A powered thumb needs a cover for one side of its metal frame and its 3 W motor, meeting a second cover at the thumb's mid-plane. From the root axle, x to the tip and z to the gripping side, the frame's face lies 6.8 mm from the mid-plane; the motor, 10 mm across, runs along z -11 to x 54.7 and must lose its heat; at (66, -11.5) a 3 mm axle tapped M2 ends 6.7 mm from the mid-plane, and the thumb's tip swings there. A silicone gaiter's cuff grips the covers from x 29.2 to 32.9 and mustn't slip off toward the root. The cover sees knocks and sweat but no drive force, and 200 are made a year.

The cover only has to keep its form, so it is a thin nylon shell, 1.2 mm thick over most of its surface, with a flat pocket where the frame lies.

One M2 screw in the end of the tip's axle holds it at the front, on a seat 0.9 mm thick with a counterbore for the head. At the root no screw is needed: the gaiter's cuff squeezes both covers together, and a 0.9 mm rim on its root side keeps it from slipping off. But the soft cuff alone doesn't tie the pair to the frame. The hollow is wider and higher than the frame there, and with nothing between them a push would rock the covers about the tip's screws by some 2 mm, onto the motor or the link that bends the tip. So a rib inside, at x 29 to 33, embraces the frame's side. It bears on the frame's face, where the cuff presses it, and its two lips, about 1.2 mm thick, reach to 5.8 mm from the mid-plane. They lie 0.3 mm outside the edges of the frame's side, which are at z -12.5 and -4.9. The edge stops 0.25 mm short of the mid-plane, so that the two covers don't force each other apart. A gap of 0.05 mm would be too little: powder printing holds about 0.2 mm, and lacquer adds to it. The second cover is this one's mirror image, with the same rib and edge.

Five slots, 2.2 to 3.6 mm wide, let the motor's heat out. The front is cut away round the joint for the moving tip.

The curved form, pocket and slots print in PA12 powder without tools. Smoothing and lacquer close the surface against sweat.

The part in FreeCAD (millimetres):

```python
"""Inner thumb shell."""

import math
import FreeCAD as App
import Part
from FreeCAD import Vector

FINGER_HALF = 6.8
TIP_JOINT = (66, -11.5)
SHELL_AXIS = -8.5
SHELL_SEAT, SHELL_START, RIM_END, RIM_H = 7.7, 28, 29.2, 0.9  # the rim lies behind the gaiter's cuff
EDGE_SHORT = 0.25  # from the mid-plane: room for the print's tolerance and the lacquer
RIB, RIB_IN = (29, 33, -14, -3.4), 5.8  # under the cuff; the frame's pocket notches it, so that it embraces the frame's side
VENT_TURN = -138
VENTS = [(35.8, 3.6, 8.5), (40.1, 3, 9.3), (44.1, 3, 9), (48.1, 3, 7.3), (51.7, 2.2, 5)]  # place, width, length
THUMB_SHELL = [(24, -8.5, 10.2, 10.8, 2.3), (31, -8.5, 10.2, 11, 2.3), (42, -9.1, 10, 11.1, 2.4),
               (52, -9, 9.2, 9.6, 2.8), (62, -9.1, 8.6, 7.5, 3.6), (72, -9.8, 8.6, 6.6, 4)]


def outline(points):
    """A face through corners (u, v) or (u, v, radius)."""
    corners, runs = [Vector(p[0], p[1], 0) for p in points], []
    for k, (p, c) in enumerate(zip(points, corners)):
        r = p[2] if len(p) > 2 else 0
        if not r:
            runs.append([c])
            continue
        a = (corners[k - 1] - c).normalize()
        b = (corners[(k + 1) % len(corners)] - c).normalize()
        half = a.getAngle(b) / 2
        middle = (a + b).normalize()
        runs.append([c + a * (r / math.tan(half)), c + middle * (r * (1 / math.sin(half) - 1)), c + b * (r / math.tan(half))])
    edges = []
    for run, after in zip(runs, runs[1:] + runs[:1]):
        if len(run) == 3:
            edges.append(Part.Arc(*run).toShape())
        if (after[0] - run[-1]).Length > 1e-6:
            edges.append(Part.LineSegment(run[-1], after[0]).toShape())
    return Part.Face(Part.Wire(edges))


def oblong(u0, u1, v0, v1, r=0):
    return outline([(u0, v0, r), (u1, v0, r), (u1, v1, r), (u0, v1, r)])


def along_y(face, y0, y1):
    face = face.rotated(Vector(0, 0, 0), Vector(1, 0, 0), 90)
    return face.translated(Vector(0, y0, 0)).extrude(Vector(0, y1 - y0, 0))


def along_z(face, z0, z1):
    return face.translated(Vector(0, 0, z0)).extrude(Vector(0, 0, z1 - z0))


def tip_pin(d, y0, y1):
    """A cylinder along the axis of the tip joint."""
    x, z = TIP_JOINT
    return Part.makeCylinder(d / 2, y1 - y0, Vector(x, y0, z), Vector(0, 1, 0))


def even(rows, count, steps):
    """Rows at even steps, on curves that pass through the given ones and never overshoot them."""
    rates = [[(v - u) / h for u, v in zip(a, b)] for a, b, h in zip(rows, rows[1:], steps)]
    slopes = [rates[0], *([2 * p * q / (p + q) if p * q > 0 else 0 for p, q in zip(a, b)] for a, b in zip(rates, rates[1:])), rates[-1]]
    out = []
    for i in range(count):
        s, k = i * sum(steps) / (count - 1), 0
        while k < len(steps) - 1 and s > steps[k]:
            s, k = s - steps[k], k + 1
        t, h = s / steps[k], steps[k]
        out.append([(1 + 2 * t) * (1 - t) ** 2 * a + t * (1 - t) ** 2 * h * p + t * t * (3 - 2 * t) * b + t * t * (t - 1) * h * q
                    for a, b, p, q in zip(rows[k], rows[k + 1], slopes[k], slopes[k + 1])])
    return out


def hoop(points):
    curve = Part.BSplineCurve()
    curve.interpolate(Points=points, PeriodicFlag=True, Parameters=[float(k) for k in range(len(points) + 1)])
    return curve


def oval(x, z, half_y, half_z, fullness):
    """Sixteen points round a section across x: fullness 2 is an ellipse, 4 nearly square."""
    points = []
    for k in range(16):
        way = math.radians(22.5 * k + 11.25)
        c, s = math.cos(way), math.sin(way)
        size = (abs(c) ** fullness + abs(s) ** fullness) ** (1 / fullness)
        points.append(Vector(x, half_y * c / size, z + half_z * s / size))
    return points


def limb(rows, wall=0, count=24):
    """A smooth solid through rows (x, z, half width, half height, fullness)."""
    steps = [math.sqrt(sum((b[i] - a[i]) ** 2 for i in range(3))) for a, b in zip(rows, rows[1:])]
    hoops = [hoop(oval(x, z, w - wall, h - wall, n)) for x, z, w, h, n in even(rows, count, steps)]
    return Part.makeLoft([Part.Wire(c.toShape()) for c in hoops], True, False, False, 8)


def cuff_hoop(x, proud):
    _, z, w, h, n = THUMB_SHELL[1]
    curve = hoop(oval(x, z, w + proud, h + proud, n))
    curve.setOrigin(9)  # the seam lies in the half that is cut away
    return Part.Wire(curve.toShape())


def make_outer_thumb_shell():
    x, z = TIP_JOINT
    part = limb(THUMB_SHELL, 0, 12)
    part = part.fuse(Part.makeLoft([cuff_hoop(end, RIM_H) for end in (SHELL_START - 1, RIM_END)], True))
    part = part.common(along_y(outline([(SHELL_START, -24), (x - 4, -24), (x - 4, z - 4.6), (x + 4, z - 4, 3.9), (x + 4, z + 4, 3.9),
                                        (x - 3.5, z + 4.4, 2), (56.5, 0), (56.5, 6), (SHELL_START, 6)]), EDGE_SHORT, 14))

    # the hollow spares the joint's boss and the rib; the frame's pocket then trims the boss to FINGER_HALF
    hollow = limb(THUMB_SHELL, 1.2, 12)
    hollow = hollow.cut(tip_pin(10, FINGER_HALF - 0.3, 12))
    hollow = hollow.cut(along_y(oblong(*RIB), RIB_IN, 12))
    part = part.cut(hollow)
    part = part.cut(along_y(outline([(20, -12.8), (50, -12.8), (72, -15.6), (72, -7), (45, -5.2), (20, -4.1)]), -1, FINGER_HALF))

    part = part.cut(along_z(oblong(56, 80, -3.9, 3.9, 3.8), -24, -10))
    for place, width, length in VENTS:
        vent = along_z(oblong(-width / 2, width / 2, -length / 2, length / 2, 1), 6, 15)
        vent = vent.rotated(Vector(0, 0, 0), Vector(1, 0, 0), VENT_TURN)
        part = part.cut(vent.translated(Vector(place, 0, SHELL_AXIS)))
    part = part.cut(tip_pin(2.2, 0, 12))
    part = part.cut(tip_pin(4.8, SHELL_SEAT, 12))
    return part


result = make_outer_thumb_shell().mirror(Vector(0, 0, 0), Vector(0, 1, 0))
Part.show(result)
```
